At the back of a mobile robot one panel holds the operator's switches and frames the charging contacts. With x from the robot's middle and z from the floor, an 80 × 34 mm charging block comes flush through it at x 0; a start button at x 68 and a brake selector at x 102 need 22.3 mm holes and have 29 mm collars; a battery isolator at x −90 has a 30 mm knob, a 52 mm square body behind and four M4 screws on a 36 mm square. All are centred at z 72. A bumper's 8 mm plug passes at x −56, z 42. The panel stands on a plate at z 30 with M4 threads at x ±50, 13 mm inside its outer face; corner panels begin at x ±120.5, and a cover at z 106. It sees only hand forces, and 120 are made a year.

Nine openings of different shapes in a flat face suit a laser, and one bend gives the panel its foot. I use 1.52 mm DC01, powder coated.

Between the corner panels there is room for 239 mm with 1 mm seams. The isolator's body reaches x −116 and the selector's collar x 116.5, so both fit with about 3 mm to spare. The panel's top is at 105 mm, 1 mm below the cover.

The charging block is fixed elsewhere, so its opening is 82 × 36 mm: 1 mm of air all round keeps docking pushes off the panel. The isolator's knob likewise turns in a 31 mm hole while four 4.5 mm holes take its screws. The bumper's plug gets 9 mm.

The foot turns inward 20 mm along the whole lower edge. It stiffens the thin face against a hand on the knob, and two M4 screws hold it from above.

The part in CadQuery (millimetres):

```python
"""Rear panel, drawn with its outer face at y -430. A half turn about z sets it at the robot's back, so each opening is drawn at the opposite x to its place on the robot."""

import cadquery as cq

T15 = 1.52
T30 = 3.04
CLEAR = {3: 3.4, 4: 4.5, 5: 5.5, 6: 6.6, 8: 9, 10: 11}
BREAK = 0.5  # air round the isolator's knob
PANEL_HOLE = 22.3  # IEC 60947-5-1 panel cut-out
SIDES = (1, -1)
BASE_Y = 430
FLOOR_Z = 27
FLOOR_TOP = FLOOR_Z + T30
SKIRT_TOP, SKIRT_FLANGE, SEAM = 105, 20, 1
REAR_SEAM = 120
SKIRT_BOLT_Y = BASE_Y - 13
END_BOLT_X = 50
BUMPER_BOLT_Z = 42
BUMPER_LEAD_X = 56
M8_PLUG = 8
START_X, RELEASE_X, ISOLATOR_X, SWITCH_Z = 68, 102, -90, 72  # start button, brake release and isolator in the rear panel
ISOLATOR_BOLTS = 36
ISOLATOR_KNOB = 30
CHARGE_W = 80
CHARGE_H = 34
LEAD_HOLE = M8_PLUG + 1

# Bent sheet with inside radius T15
panel = (
    cq.Workplane("YZ")
    .moveTo(-BASE_Y, SKIRT_TOP)
    .lineTo(-BASE_Y, FLOOR_TOP + 2 * T15)
    .tangentArcPoint((2 * T15, -2 * T15))
    .lineTo(SKIRT_FLANGE - BASE_Y, FLOOR_TOP)
    .lineTo(SKIRT_FLANGE - BASE_Y, FLOOR_TOP + T15)
    .lineTo(2 * T15 - BASE_Y, FLOOR_TOP + T15)
    .tangentArcPoint((-T15, T15))
    .lineTo(T15 - BASE_Y, SKIRT_TOP)
    .close()
    .extrude(REAR_SEAM - SEAM / 2, both=True)
)

# Bolt holes in the flange
panel = (
    panel.copyWorkplane(cq.Workplane("XY", origin=(0, 0, FLOOR_TOP)))
    .pushPoints([(s * END_BOLT_X, -SKIRT_BOLT_Y) for s in SIDES])
    .circle(CLEAR[4] / 2)
    .cutBlind(T15)
)

# Openings in the outer face
outer = cq.Workplane("XZ", origin=(0, -BASE_Y, 0))
charge = (
    outer.center(0, SWITCH_Z)
    .rect(CHARGE_W + 2, CHARGE_H + 2)
    .extrude(-T15)
    .edges("|Y")
    .fillet(2)
)
result = (
    panel.cut(charge)
    .copyWorkplane(outer)
    .pushPoints([(BUMPER_LEAD_X, BUMPER_BOLT_Z)])
    .circle(LEAD_HOLE / 2)
    .cutBlind(-T15)
    .copyWorkplane(outer)
    .pushPoints([(-START_X, SWITCH_Z), (-RELEASE_X, SWITCH_Z)])
    .circle(PANEL_HOLE / 2)
    .cutBlind(-T15)
    .copyWorkplane(outer)
    .center(-ISOLATOR_X, SWITCH_Z)
    .circle(ISOLATOR_KNOB / 2 + BREAK)
    .cutBlind(-T15)
    .copyWorkplane(outer)
    .center(-ISOLATOR_X, SWITCH_Z)
    .rarray(ISOLATOR_BOLTS, ISOLATOR_BOLTS, 2, 2)
    .circle(CLEAR[4] / 2)
    .cutBlind(-T15)
)
```
